We need a lid for a small quadcopter that lands in marshes and must rot there. Datum: centre of the seam with the lower half, z up, mm.

- Lower half's rim: 89 square frame, 12 wide; band 34 wide along x; rib 12 wide along y; Ø27 pods at (±40, ±40).
- Motor holder on each pod axis: flange Ø26.5 to z 0.8, noses Ø12.2 at z 4.5 to 5 that centre this part, top Ø9.8 at z 9. Its arms, 3.5 high, lie on x and y = ±38.5. It lifts with 0.31 N. Air must pass down round it.
- Propellers Ø56 on the same axes, lowest edge z 10.4.
- Board 66×22 with parts to z 3.3; leads turn in from x ±38.5.
- Aerial along the rib at the seam.
- Eight 2.5 mm straps round the frame, 21.5 from the centre lines.
- Upside-down drop: 0.26 J.
- 20 a year, fitted by hand.

Mycelium composite, grown in a tray and hot-pressed, is light and compostable. It is weak, so I keep the walls thick. The band stands 9 mm high over a room 4 mm deep, leaving a 5 mm roof above the board. The room is 79 x 24 mm, long enough for the leads to turn in at both ends.

The frame is 8 mm high, so the propellers clear it by about 2.4 mm. The motor openings widen upward with the 4 degree draft and measure about 12.6 mm at the holder's noses, 0.2 mm of play a side. Below each opening a 19 mm dome lets the downwash past the holder.

Channels 3 mm deep in rails and necks take the arms, with 0.5 mm of bite. Both halves of the rib have a channel, though only one covers an aerial. That keeps the part the same after half a turn, so it cannot be fitted the wrong way round. R5 outer edges let the straps bend round the frame.

CAD program (CadQuery, mm):

```python
"""Upper shell."""

import math
import cadquery as cq

PITCH = 80
POD_AT = PITCH / 2
DRAFT = 4
BODY = 89  # over the rails, and over the band's ends
RAIL_W = 12  # rails, necks and ribs
RAIL_AT = (BODY - RAIL_W) / 2
BAND_W = 34
POD_D = 27
POD_BLEND = 12  # where a pod flares into rail and neck
POD_BULGE = 15.5  # radius of a pod's flank in its window
BULGE_BLEND = 5
WINDOW_R_RAIL, WINDOW_R_BAND = 7, 3
SHELL_H = 8
BAND_H = 9  # the upper shell's band stands a little above the frame
BAND_FLAT, BAND_RUN_OUT = 12, 24  # half widths between which it falls to the frame
EDGE_R = 5
OPENING_D, OPENING_R = 12, 0.8
SEAM_GAP, SEAM_RELIEF = 0.8, 1.2  # the gap at the rim: its height and its depth
POD_GAP, POD_GAP_R = 1.6, 17  # the pods close on the holders' flanges
ROOM_L, ROOM_W, ROOM_H, ROOM_R, ROOM_CORNER = 79, 24, 4, 2, 2.5  # room for the board in the upper shell
CHANNEL_W, CHANNEL_H, CHANNEL_R, CHANNEL_CORNER = 5, 3, 1, 2  # channels in rails, necks and the upper ribs
BOWL_D = 19  # air space round the motor
DOME_H = 4.5  # its height in each upper pod
PODS = [(x, y) for x in (-POD_AT, POD_AT) for y in (-POD_AT, POD_AT)]


def corners(*spots):
    """Picks the corners at the given x, y and at their mirror images."""
    return lambda v: any(abs(abs(v.X) - x) < 0.01 and abs(abs(v.Y) - y) < 0.01 for x, y in spots)


def outline(inset=0):
    """The square frame with a pod at each corner."""
    half, pod_r = BODY / 2 - inset, POD_D / 2 - inset
    flank = POD_AT - math.sqrt(pod_r**2 - (half - POD_AT) ** 2)
    return (
        cq.Sketch()
        .rect(2 * half, 2 * half)
        .push(PODS)
        .circle(pod_r)
        .reset()
        .clean()
        .vertices()
        .filter(corners((flank, half), (half, flank)))
        .fillet(POD_BLEND + inset)
        .reset()
    )


def windows(inset=0):
    """Four windows between band, ribs, rails and necks; the inset of the frame widens them."""
    inside = BODY / 2 - RAIL_W + inset
    rib, band = RAIL_W / 2 - inset, BAND_W / 2 - inset
    bulge = POD_BULGE - inset
    flank = POD_AT - math.sqrt(bulge**2 - (POD_AT - inside) ** 2)
    return (
        cq.Sketch()
        .rect(2 * inside, 2 * inside)
        .rect(BODY, 2 * band, mode="s")
        .rect(2 * rib, BODY, mode="s")
        .push(PODS)
        .circle(bulge, mode="s")
        .reset()
        .clean()
        .vertices()
        .filter(corners((flank, inside), (inside, flank)))
        .fillet(BULGE_BLEND + inset)
        .reset()
        .vertices()
        .filter(corners((rib, inside)))
        .fillet(WINDOW_R_RAIL + inset)
        .reset()
        .vertices()
        .filter(corners((rib, band), (inside, band)))
        .fillet(WINDOW_R_BAND + inset)
        .reset()
    )


def rounded(length, width, radius, at=((0, 0),)):
    """Rectangles with rounded corners."""
    return cq.Sketch().push(list(at)).rect(length, width).reset().vertices().fillet(radius).reset()


def skin():
    """The outside of the shell, from its rim on."""
    rim = cq.Workplane("XY", origin=(0, 0, SEAM_GAP / 2))
    height = BAND_H + 1 - SEAM_GAP / 2
    # the band's crown
    above = (
        cq.Workplane("YZ")
        .moveTo(-BAND_RUN_OUT, SHELL_H)
        .spline([(-BAND_FLAT, BAND_H)], tangents=[(1, 0), (1, 0)], includeCurrent=True)
        .lineTo(BAND_FLAT, BAND_H)
        .spline([(BAND_RUN_OUT, SHELL_H)], tangents=[(1, 0), (1, 0)], includeCurrent=True)
        .lineTo(BODY, SHELL_H)
        .lineTo(BODY, 2 * BAND_H)
        .lineTo(-BODY, 2 * BAND_H)
        .lineTo(-BODY, SHELL_H)
        .close()
        .extrude(BODY, both=True)
    )
    body = (
        rim.placeSketch(outline())
        .extrude(height, taper=DRAFT)
        .cut(rim.placeSketch(windows()).extrude(height, taper=-DRAFT))
        .cut(above)
    )
    body = (
        body.faces()
        .filter(lambda f: abs(f.normalAt().z) < 0.5)
        .edges()
        .filter(lambda e: e.BoundingBox().zmin > SHELL_H - 0.1)
        .fillet(EDGE_R)
    )
    # motor openings
    openings = (
        cq.Workplane("XY", origin=(0, 0, SEAM_GAP / 2))
        .pushPoints(PODS)
        .circle(OPENING_D / 2)
        .extrude(height, taper=-DRAFT)
    )
    return (
        body.cut(openings)
        .edges("%CIRCLE")
        .filter(lambda e: abs(e.Center().z - SHELL_H) < 0.01 and e.IsClosed())
        .fillet(OPENING_R)
    )


def land():
    """The face on which a shell closes on the other, set back from its rim."""
    return (
        cq.Workplane("XY")
        .placeSketch(outline(SEAM_RELIEF))
        .extrude(SEAM_GAP / 2)
        .cut(cq.Workplane("XY").placeSketch(windows(SEAM_RELIEF)).extrude(SEAM_GAP / 2))
    )


# All that the mould's lid presses into the shell from the seam
channel_span = 2 * RAIL_AT + CHANNEL_W
islands = rounded(
    RAIL_AT - CHANNEL_W,
    2 * RAIL_AT - CHANNEL_W,
    CHANNEL_CORNER,
    at=[(-RAIL_AT / 2, 0), (RAIL_AT / 2, 0)],
)
channels = (
    cq.Workplane("XY")
    .placeSketch(rounded(channel_span, channel_span, CHANNEL_CORNER))
    .extrude(CHANNEL_H, taper=DRAFT)
    .cut(cq.Workplane("XY").placeSketch(islands).extrude(CHANNEL_H, taper=-DRAFT))
    .faces(">Z")
    .edges()
    .fillet(CHANNEL_R)
)
pod_gaps = cq.Workplane("XY").pushPoints(PODS).circle(POD_GAP_R).extrude(POD_GAP / 2)
room = (
    cq.Workplane("XY")
    .placeSketch(rounded(ROOM_L, ROOM_W, ROOM_CORNER))
    .extrude(ROOM_H, taper=DRAFT)
    .faces(">Z")
    .edges()
    .fillet(ROOM_R)
)
domes = (
    cq.Workplane("XY")
    .pushPoints(PODS)
    .circle(BOWL_D / 2)
    .extrude(DOME_H, taper=DRAFT)
    .faces(">Z")
    .edges()
    .fillet(ROOM_R)
)

result = skin().union(land()).cut(channels).cut(pod_gaps).cut(room).cut(domes)
```
